When a robot hand is laid on its back or knocks a table, something soft should touch first. This piece covers the rear of the palm housing.

- Surface to cover, in mm from the wrist axis and wrist face: an aluminium shell 94 wide, its back at y = 27.3 from z = 28 to 104, curving in to y = 24.3 at z = 112. Side corners have a 7 mm radius. Shallow hollows, up to 1.5 deep, run between the four knuckles.
- The shell's upper edge peaks at x = 11.5, z = 128.2 and falls by 0.165 per mm toward -x and 0.2 toward +x. Leave at least 10 mm free below it.
- The shell sheds motor heat to still air, so the cover must hardly insulate it.
- Dry halls, -20 to 60 °C.
- 300 a year.

Heat decides the thickness. Still air resists with about 0.1 m²K/W. Rubber 0.9 mm thick adds 0.0009 / 0.2 = 0.0045, under 5 per cent, so the shell goes on cooling almost as if bare.

I mould the pad in NBR to the shell's own curve, hollows included, so that it lies without tension and can be bonded over its whole area. It runs from z = 58.5 up to a peak at 113. It is 91.6 mm wide, which carries it onto the rounded side corners, where a knock is likely to land.

The top edge falls at the same slopes as the shell's, 15.2 mm below it, and so the bare strip above keeps an even width. Corners are rounded, 5 mm below and 10 mm above, because a sharp corner of thin rubber is the first place to peel.

The part in FreeCAD (millimetres):

```python
"""Back pad."""

import math
import FreeCAD as App
import Part
from FreeCAD import Vector

FINGER_PITCH, KNUCKLE_Z, SETBACK = 23, 124.5, 4
FINGERS = {"index": (1.5 * FINGER_PITCH, KNUCKLE_Z - SETBACK), "middle": (0.5 * FINGER_PITCH, KNUCKLE_Z),
           "ring": (-0.5 * FINGER_PITCH, KNUCKLE_Z - SETBACK), "little": (-1.5 * FINGER_PITCH, KNUCKLE_Z - 2 * SETBACK)}
PALM_HALF = 47
PALM_FRONT = 17.5
PALM_BACK = 27.3
SKIN = 0.9
NECK_Z = 8.8
PALM_ROWS = [(NECK_Z, 24.5, 24.5, 24.5, 24.5, 24, 24, 24, 24, 0), (13.5, 29, 26.5, 26.5, 25.3, 26, 24, 24.5, 22.5, 0),
             (18.3, 33.8, 32.5, 30, 26.2, 31, 25.5, 26, 18.5, 0), (23.3, 40.3, 40, 33.5, 27, 40, 27, 27, 12.5, 0),
             (28, 45.5, 45.5, 35.5, PALM_BACK, 47, 27.5, 28, 8.5, 0), (35, PALM_HALF, PALM_HALF, 37, PALM_BACK, 50, 28, 27, 7, 0),
             (45, PALM_HALF, PALM_HALF, 37, PALM_BACK, 50, 28, 25, 7, 0), (56, PALM_HALF, PALM_HALF, 35, PALM_BACK, 48, 26, 21, 7, 0),
             (68, PALM_HALF, PALM_HALF, 29, PALM_BACK, 42, 19, 12, 7, 0), (76, PALM_HALF, PALM_HALF, 23, PALM_BACK, 28, 11.5, 6.5, 7, 0),
             (83, PALM_HALF, PALM_HALF, 18, PALM_BACK, 9, 6.4, 5.5, 7, 0.1), (88, PALM_HALF, PALM_HALF, PALM_FRONT, PALM_BACK, 5.5, 5.5, 5.5, 7, 0.4),
             (104, PALM_HALF, PALM_HALF, PALM_FRONT, PALM_BACK, 5.5, 5.5, 5.5, 7, 1.3), (112, PALM_HALF, PALM_HALF, PALM_FRONT, 24.3, 5.5, 5.5, 5.5, 7, 1.5),
             (120, PALM_HALF, PALM_HALF, PALM_FRONT, 19, 5.5, 5.5, 5.5, 6.5, 0.9), (130, PALM_HALF, PALM_HALF, PALM_FRONT, 15.5, 5.5, 5.5, 5.5, 6, 0.2)]
PEAK_X, FALL_LEFT, FALL_RIGHT = FINGERS["middle"][0], 0.165, 0.2  # every seam across the palm peaks under the middle finger
BACK_PAD_Z = (58.5, 113)
FAR = 150


def outline(y, *corners):
    """A closed profile at y through corners (x, z), rounded by the radius that follows."""
    points, turns = [Vector(c[0], y, c[1]) for c in corners], []
    for before, p, after, c in zip(points[-1:] + points, points, points[1:] + points[:1], corners):
        a, b, r = (before - p).normalize(), (after - p).normalize(), c[2]
        half = math.acos(a.dot(b)) / 2
        turns.append((p + a * (r / math.tan(half)), p + (a + b).normalize() * (r / math.sin(half) - r), p + b * (r / math.tan(half))))
    edges = []
    for turn, following in zip(turns, turns[1:] + turns[:1]):
        edges.append(Part.Arc(*turn).toShape())
        edges.append(Part.LineSegment(turn[-1], following[0]).toShape())
    return Part.Face(Part.Wire(edges))


def evenly(rows, count):
    """Rows at even steps on curves that pass through the given ones and never overshoot them."""
    steps = [math.hypot(b[0] - a[0], max(abs(v - u) for u, v in zip(a[1:5], b[1:5]))) for a, b in zip(rows, rows[1:])]
    rates = [[(v - u) / h for u, v in zip(a, b)] for a, b, h in zip(rows, rows[1:], steps)]
    slopes = [rates[0], *([2 * p * q / (p + q) if p * q > 0 else 0 for p, q in zip(a, b)] for a, b in zip(rates, rates[1:])), rates[-1]]
    for i in range(count):
        s, k = i * sum(steps) / (count - 1), 0
        while k < len(steps) - 1 and s > steps[k]:
            s, k = s - steps[k], k + 1
        t, h = s / steps[k], steps[k]
        yield [(1 + 2 * t) * (1 - t) ** 2 * a + t * (1 - t) ** 2 * h * p + t * t * (3 - 2 * t) * b + t * t * (t - 1) * h * q
               for a, b, p, q in zip(rows[k], rows[k + 1], slopes[k], slopes[k + 1])]


def bezier(points):
    curve = Part.BezierCurve()
    curve.setPoles(points)
    return curve.toShape()


def wave(a, b, hollow):
    """The back's edge from a to b, dipping between the knuckles."""
    shares = (0, 0.07, 0.21, 0.36, 0.5, 0.64, 0.79, 0.93, 1)
    waves = [a + (b - a) * s - Vector(0, hollow * (k in (2, 4, 6)), 0) for k, s in enumerate(shares)]
    curve = Part.BSplineCurve()
    curve.interpolate(Points=waves, Parameters=list(shares), InitialTangent=b - a, FinalTangent=b - a)
    # space the poles so that x runs at an even rate along the curve
    knots = curve.KnotSequence
    for i, pole in enumerate(curve.getPoles()):
        share = sum(knots[i + 1:i + 4]) / 3
        curve.setPole(i + 1, Vector(a.x + (b.x - a.x) * share, pole.y, pole.z))
    return curve.toShape()


def ring(z, left, right, front, back, across, deep, right_r, back_r, hollow):
    """One section of a sculpted body: four quarter ellipses between straight sides; the palm's back waves over its four knuckles."""
    corners = [(-left, -front, (0, deep), (across, 0)), (right, -front, (-right_r, 0), (0, right_r)), (right, back, (0, -back_r), (-back_r, 0)), (-left, back, (back_r, 0), (0, -back_r))]
    bends = [[Vector(x + a[0] * s + b[0] * t, y + a[1] * s + b[1] * t, z) for s, t in ((1, 0), (0.448, 0), (0, 0.448), (0, 1))] for x, y, a, b in corners]
    edges = []
    for k, (bend, following) in enumerate(zip(bends, bends[1:] + bends[:1])):
        edges.append(bezier(bend))
        if k == 2:
            edges.append(wave(bend[-1], following[0], hollow))
        else:
            edges.append(Part.LineSegment(bend[-1], following[0]).toShape())
    return Part.Wire(edges)


def sculpted(rows, count, out=0.0):
    """A smooth solid through rows. out: grown by that much, square to its skin."""
    rows, rings = list(evenly(rows, count)), []
    for k, (z, *row) in enumerate(rows):
        a, b = rows[max(k - 1, 0)], rows[min(k + 1, count - 1)]
        sides = [out * math.hypot(1, (b[i] - a[i]) / (b[0] - a[0])) for i in (1, 2, 3, 4)]
        left, right, front, back = (v + s for v, s in zip(row, sides))
        radii = [v + min(sides, key=abs) * 0.2 + (sum(sides) / 4) * 0.8 for v in row[4:8]]
        rings.append(ring(z, left, right, front, back, *radii, row[8]))
    return Part.makeLoft(rings, True, False, False, 8)


def palm(out=0.0):
    """The palm's outer shape, or a layer outside it."""
    return sculpted(PALM_ROWS, 34, out)


def peaked(z, x):
    """The height at x of a seam that peaks at z."""
    return z - (PEAK_X - x) * FALL_LEFT if x < PEAK_X else z - (x - PEAK_X) * FALL_RIGHT


def seam(z, left, right, r):
    return [(left, peaked(z, left), r), (PEAK_X, z, 30), (right, peaked(z, right), r)]


edge = PALM_HALF - 1.2
profile = outline(20, (edge, BACK_PAD_Z[0], 5), (-edge, BACK_PAD_Z[0], 5), *seam(BACK_PAD_Z[1], -edge, edge, 10))
skin = palm(SKIN).common(profile.extrude(Vector(0, FAR / 3 - 20, 0)))
skin = skin.cut(palm())

result = skin
Part.show(result)
```
